The left sole plate of a ride-on walking robot. Both the robot and its rider stand on it, on flat indoor floors.

Origin on the ankle's pitch axis: x outward, y to the rear, z up. The floor is at -111, and 8 mm of rubber will be glued under your piece. At z = -89 two ankle cheeks stand on it, with M6 threads at x = ±48, y = -62, -8 and 46, and 6 mm reamed holes at x = ±48, y = -35 and 19. At the same height the rider's force sensor, 84 across, stands at (0, -219), with six M5 threads on a 60 circle, one of them straight ahead.

The rider puts 1,000 N on the sensor. The robot and its load bring 1.5 kN through the cheeks, and the ankle can press the toes down with 200 N m. The other foot is 300 mm away inward, and the feet may turn 5° toward each other. Ten a year.

Rubber and ankle leave exactly 14 mm, so the freedom is in the outline and in where to take metal out. I mill it from 6061 plate.

The foot is 533 long and 154 wide. It reaches 92 inward and 62 outward, because on one leg the robot's weight lies on the inner side. Turned in 5°, the two feet still clear each other.

Pockets lighten it and leave 3 mm skins. Two open upward, under and behind the ankle; four open downward and are closed by the rubber. The metal under the cheeks and the sensor stays full depth.

The worst is a foot on its toes alone, with 200 N m from the ankle and the rider's 1,000 N 219 mm ahead of it: the toes, 335 mm ahead, then carry about 1,250 N. At the pocket ahead of the ankle that leaves, less the rider's own share, some 175 N m on two side rails and a skin, about 145 MPa, a little over half the yield of 6061-T6.

All screws go in from below, sunk 6 or 7 mm, so the rubber lies flat over them. The top edge is bevelled 3.

The model, in build123d:

```python
"""Left foot."""

from functools import cache
from math import cos, radians, sin, tan
from build123d import *

DOWEL, DOWEL_PLAY = {4: 10, 6: 12}, 0.02    # pins ISO 2338 and their lengths; the holes are reamed
METRIC = {3: (0.5, 3.4, 6.5, 5.5, 2.5), 4: (0.7, 4.5, 7.5, 7, 3), 5: (0.8, 5.5, 9.5, 8.5, 4),
          6: (1, 6.6, 11, 10, 5), 8: (1.25, 9, 14, 13, 6), 10: (1.5, 11, 17, 16, 8)}
X, Y, Z = Vector(1, 0, 0), Vector(0, 1, 0), Vector(0, 0, 1)
HERE = Location()
CUT = Mode.SUBTRACT
SKETCH_PLANE = {"X": Plane.YZ, "Y": Plane.XZ, "Z": Plane.XY}


def seat(at, axis, key=None, s=1):
    """A place whose z is the axis and whose y is the key; s = -1 gives it on the right side."""
    at, axis = Vector(at), Vector(axis)
    key = Vector(key) if key else (Y if abs(axis.Z) > 0.9 else Z)
    at, axis, key = (Vector(s * v.X, v.Y, v.Z) for v in (at, axis, key))
    return Plane(at, x_dir=key.cross(axis), z_dir=axis).location


def point(place, at=(0, 0, 0)):
    return (place * Pos(at)).position


def heading(place, way=Z):
    return point(place, way) - place.position


def sided(place, s):
    """The place on the side s that answers to one on the left."""
    return seat(place.position, heading(place), heading(place, Y), s)


def polar(r, angle, centre=(0, 0)):
    return centre[0] + r * cos(radians(angle)), centre[1] + r * sin(radians(angle))


def circle_of(place, d, count, z=0, start=0, flip=False):
    """Places on a bolt circle."""
    return [place * Pos(*polar(d / 2, start + 360 * k / count), z) * Rot(180 * flip, 0, 0) for k in range(count)]


def joined(corners):
    """A face from corners (start, middle, end), each an arc or a point, with lines between them."""
    edges = []
    for (a, m, b), following in zip(corners, corners[1:] + corners[:1]):
        if (a - b).length > 1e-6:
            edges.append(Edge.make_three_point_arc(a, m, b))
        if (b - following[0]).length > 1e-6:
            edges.append(Edge.make_line(b, following[0]))
    face = Face(Wire(edges))
    return face if face.normal_at().Z > 0 else -face


def outline(*points):
    """A polygon of (u, v) or (u, v, corner radius)."""
    corners = []
    for k, point in enumerate(points):
        here, r = Vector(point[:2]), point[2] if len(point) > 2 else 0
        back, on = ((Vector(points[i % len(points)][:2]) - here).normalized() for i in (k - 1, k + 1))
        half = radians(back.get_angle(on)) / 2
        middle = here + (back + on).normalized() * (r / sin(half) - r) if r else here
        corners.append((here + back * (r / tan(half)), middle, here + on * (r / tan(half))))
    return joined(corners)


def box(u0, v0, u1, v1, r=0):
    return outline((u0, v0, r), (u1, v0, r), (u1, v1, r), (u0, v1, r))


def slab(sketch, axis, a, b, mode=Mode.ADD, bevel=(0, 0), rounds=(0, 0)):
    """Extrudes sketches along an axis from a to b, with a chamfer or a round at either end."""
    way, solids = {"X": X, "Y": Y, "Z": Z}[axis], []
    for face in sketch if isinstance(sketch, list) else sketch.faces():
        solid = Solid.extrude(Pos(way * a) * (SKETCH_PLANE[axis] * face), way * (b - a))
        for end, c, r in zip((a, b), bevel, rounds):
            rim = [e for e in solid.edges() if abs((e @ 0).dot(way) - end) + abs((e @ 0.5).dot(way) - end) < 1e-6]
            solid = solid.chamfer(c, None, rim) if c else solid.fillet(r, rim) if r else solid
        solids.append(solid)
    add(solids, mode=mode)


def turned(profile, places=HERE, mode=Mode.ADD):
    """Revolves a profile of (r, z) or (r, z, corner radius) about the z of each place."""
    solid = Solid.revolve(Plane.XZ * outline(*profile), 360, Axis.Z)
    add([place * solid for place in (places if isinstance(places, list) else [places])], mode=mode)


def drill(places, *steps, lead=0, above=0):
    """A hole into the -z of each place, in steps (diameter, depth); above clears what stands over its mouth."""
    r, z = steps[0][0] / 2, -lead
    profile = [(0, 0), (r + lead, 0), (r, z)] if lead else [(0, above), (r, above)]
    for k, (d, depth) in enumerate(steps):
        profile += [(d / 2, z)] * (k > 0) + [(d / 2, -depth)]
        z = -depth
    turned(profile + [(0, z)], places, CUT)


def screw_hole(places, m, grip, sunk=0):
    """A clearance hole under each screw head, and a counterbore over it."""
    _, clear, bore, *_ = METRIC[m]
    drill(places, *([(bore, 0)] if sunk else []), (clear, grip), above=sunk)


def dowel_holes(places, d, through=0):
    """Reamed holes for one half of each dowel; through is the thickness of a plate that they pierce."""
    drill(places, (d + DOWEL_PLAY, through or DOWEL[d] / 2 + 1))


ANKLE_X = 42
CHEEK_T = 12
FOOT_Z = (-103, -89)
FOOT_SENSOR_Y = -219
FOOT_LINE = [(-42, -335, 10), (44, -335, 10), (62, -312, 10), (62, 175, 10), (44, 198, 10), (-70, 198, 10), (-92, 172, 10), (-92, 25, 10), (-70, -5, 20), (-70, -50, 20), (-88, -85, 10), (-88, -275, 10)]
FOOT_SCREWS = [(ANKLE_X + CHEEK_T / 2, y) for y in (-62, -8, 46)]
FOOT_DOWELS = [Pos(ANKLE_X + CHEEK_T / 2, y, FOOT_Z[1]) for y in (-35, 19)]


def foot_sensor_screws(z, flip=False):
    return circle_of(Pos(0, FOOT_SENSOR_Y), 60, 6, z, start=30, flip=flip)


@cache
def make_left_foot():
    low, top = FOOT_Z
    with BuildPart() as p:
        slab(outline(*FOOT_LINE), "Z", low, top, bevel=(0, 3))
        slab([box(-76, 70, 48, 178, 16), box(-34, -90, 34, 58, 12)], "Z", low + 3, top, CUT)
        slab([box(-74, -170, 50, -102, 12), box(-50, -318, 46, -268, 12), box(-78, -258, -48, -180, 12), box(-83, 22, -62, 62, 9)], "Z", low, top - 3, CUT)
        screw_hole([seat((x, y, low + 7), -Z, s=s) for x, y in FOOT_SCREWS for s in (1, -1)], 6, top - low - 7, 7)
        screw_hole(foot_sensor_screws(low + 6, True), 5, top - low - 6, 6)
        dowel_holes([sided(place, s) for place in FOOT_DOWELS for s in (1, -1)], 6)
    return p.part


result = make_left_foot()
```
